Hoses and cables in a hydraulic machine have to be held down at 19 places, on steel surfaces that include the 3 mm wall of an oil tank, which must not be pierced. At each place this part gives a cable tie something to loop round: it carries either a single line of 5.6 to 14 mm diameter or two lines side by side, at most two 17 mm hoses with their centres 19 mm apart, and the narrowest surface is a bar 50 mm wide that the line crosses at right angles. The load is the weight of the lines and an occasional tug on a cable, indoors and in dust, and 2850 pieces a year are needed.

A tie needs a loop to pass through, and the tank wall rules out screws. A small bridge welded on by its feet gives that loop without a hole in anything.

It is a plain strip of 2 mm S235, 20 mm wide, laser cut and formed over a mandrel. At 2850 a year a strip with four bends and no holes stays cheap, and mild steel welds to every surface it meets.

The line lies along the top and the tie goes round line and strip together, through an opening 22 mm long and 16 mm high. With hose centres 19 mm apart, the 20 mm width puts some strip under the middle of both hoses. The feet reach out to 50 mm overall, so they just fit the narrowest bar, and each has 12 mm of length beyond the upright for its weld.

The part in CadQuery (millimetres):

```python
"""Tie bridge. A strip, welded on by its feet; hoses and cables lie along it and are tied to it"""

import cadquery as cq

BRIDGE_SPAN = 22
BRIDGE_FOOT = 14
BRIDGE_H = 18
BRIDGE_W = 20
BRIDGE_T = 2

y, z = BRIDGE_SPAN / 2, BRIDGE_H - BRIDGE_T

# Half of the folded strip, bent to an inside radius of one thickness
half = (
    cq.Workplane("YZ")
    .moveTo(0, z)
    .lineTo(y - BRIDGE_T, z)
    .tangentArcPoint((BRIDGE_T, -BRIDGE_T))
    .lineTo(y, 2 * BRIDGE_T)
    .tangentArcPoint((2 * BRIDGE_T, -2 * BRIDGE_T))
    .lineTo(y + BRIDGE_FOOT, 0)
    .lineTo(y + BRIDGE_FOOT, BRIDGE_T)
    .lineTo(y + 2 * BRIDGE_T, BRIDGE_T)
    .tangentArcPoint((-BRIDGE_T, BRIDGE_T))
    .lineTo(y + BRIDGE_T, BRIDGE_H - 2 * BRIDGE_T)
    .tangentArcPoint((-2 * BRIDGE_T, 2 * BRIDGE_T))
    .lineTo(0, BRIDGE_H)
    .close()
    .extrude(BRIDGE_W / 2, both=True)
)

result = half.mirror("XZ", union=True)
```
